A clear blue button that decorates the ankle of a toy robot, one on each leg, 200,000 a year. It sits in a round recess of the white ABS leg, 14.1 mm across, with a ring standing 1.4 mm above the recess's floor and a central hole 3.08 mm across that goes right through the 2 mm wall; the drive wheel turns 3.7 mm behind it. It may stand up to 5 mm above that floor. The robot gets dropped and children pick at it, so the cap must stay on under a pull of 90 N.

Polycarbonate gives the clear colour and doesn't shatter in a fall, and it can be cemented to ABS. The cap is a dome, 14 mm across and 3.8 high, with a wall of 1.3 mm. Its edge lies 1.4 mm below the surrounding ring, so a fingernail finds nothing to lift.

The cement holds on the flat rim, 1.56 mm wide: 61 mm² in all, so a 90 N pull is 1.5 MPa even without the peg. The 3 mm peg in the middle centres the cap while the cement sets and adds some area. It is 1.6 mm long, so it ends 0.4 mm short of the wall's inner face. The hole is open there, and a drop of cement pushed through it would land on the drive wheel, so the cement goes on the rim and only as a thin film on the peg's side. What the rim squeezes inward has room in the hollow under the dome. Everything draws straight along the axis, so the mould needs no slides.

The part in build123d (millimetres):

```python
"""Ankle cap."""

import math
from build123d import *

S = "smooth"  # marks a point of an outline that the curve runs through without a corner
ANKLE_CAP = (14, 3.8)
CAP_PEG, CAP_WALL = 3, 1.3
Z = Vector(0, 0, 1)


def contour(points, plane):
    """A closed outline on a plane: straight from corner to corner, curved through the points marked S."""
    edges, run = [], []
    for point in [*points, points[0]]:
        run.append(plane.from_local_coords(point[:2]))
        if len(point) == 2 and len(run) > 1:
            edges.append(Edge.make_spline(run, parameters=list(range(len(run)))) if len(run) > 2 else Edge.make_line(*run))
            run = run[-1:]
    return Wire(edges)


def polar(centre, radius, angle):
    return centre[0] + radius * math.cos(math.radians(angle)), centre[1] + radius * math.sin(math.radians(angle))


def arc(centre, radius, start, end, steps=4):
    return [(*polar(centre, radius, start + (end - start) * k / steps), *([S] if 0 < k < steps else [])) for k in range(steps + 1)]


def turned(points, at=(0, 0, 0), way=Z):
    """An outline (radius, height) revolved about an axis."""
    return Plane(at, z_dir=way) * Solid.revolve(Face(contour(points, Plane.XZ)), 360, Axis.Z)


def dome(d, high, wall=0.0):
    """A spherical cap on a low rim, or the room under it."""
    r, rim = d / 2, 0.8
    ball = (r * r + (high - rim) ** 2) / (2 * (high - rim))
    edge = math.degrees(math.acos((r - wall * 1.2) / (ball - wall)))
    return turned([(0, 0), (r - wall * 1.2, 0), *arc((0, high - ball), ball - wall, edge, 90)])


def blue_cap(d, high, peg):
    with BuildPart() as cap:
        add(dome(d, high))
        add(dome(d, high, CAP_WALL), mode=Mode.SUBTRACT)
        if peg:
            add(turned([(0, -peg), (CAP_PEG / 2 - 0.3, -peg), (CAP_PEG / 2 - 0.02, 0.3 - peg), (CAP_PEG / 2, 0), (CAP_PEG / 2 + 0.1, high - 0.8), (0, high - 0.8)]))
    return cap.part


result = blue_cap(*ANKLE_CAP, 1.6)
```
